We need 80 small journals a year for the joint between a nylon crank and a push rod in a hand exoskeleton. Measured outward from the crank's flat seat, which has a radius of 3.6 mm, the rod's plain bush runs from 1 to 7 mm and has a bore of 3.04 mm; an M2 screw passes through the middle of the joint and clamps the journal to the crank under a 5 mm washer. The rod swings on it up to four times a second and pushes sideways with as much as 52 N, centred 4 mm from the seat, and the clamped joint must neither pinch the bush nor let the screw carry the bending.

The trouble here is the soft seat. A plain 3 mm tube would stand on under 4 mm² of nylon and rock under 52 × 4 = 208 N mm. A collar 6 mm across spreads the screw's pull over 25 mm² and doubles the width on which the journal stands. It's 0.8 mm thick, so it ends 0.2 mm short of the bush.

The body is 2.97 mm across for a running fit and ends 7.2 mm from the seat, again 0.2 mm past the bush. The washer then clamps the steel and leaves the bush free. A 2.05 mm bore clears the M2 screw closely.

That leaves a wall of 0.46 mm. Where it meets the collar, 52 N at 3.2 mm gives 166 / 2.0 mm³ = 84 MPa, which 303 stainless carries well. Collar, body and bore are turned in one chucking, so they run true to each other.

The part in CadQuery (millimetres):

```python
"""Crank sleeve."""

import cadquery as cq

PIN_BODY = 2.97
SLEEVE_BORE = 2.05
CRANK_SLEEVE_L = 6.4
COLLAR_D, COLLAR_T = 6, 0.8  # the crank sleeve's collar takes the rod's bending off the screw
collar = COLLAR_D
thick = COLLAR_T
body = PIN_BODY
bore = SLEEVE_BORE
length = CRANK_SLEEVE_L

sleeve = (
    cq.Workplane("XY")
    .circle(collar / 2)
    .extrude(thick)
    .faces(">Z")
    .workplane()
    .circle(body / 2)
    .extrude(length)
    .faces(">Z")
    .workplane()
    .hole(bore)
)

result = sleeve
```
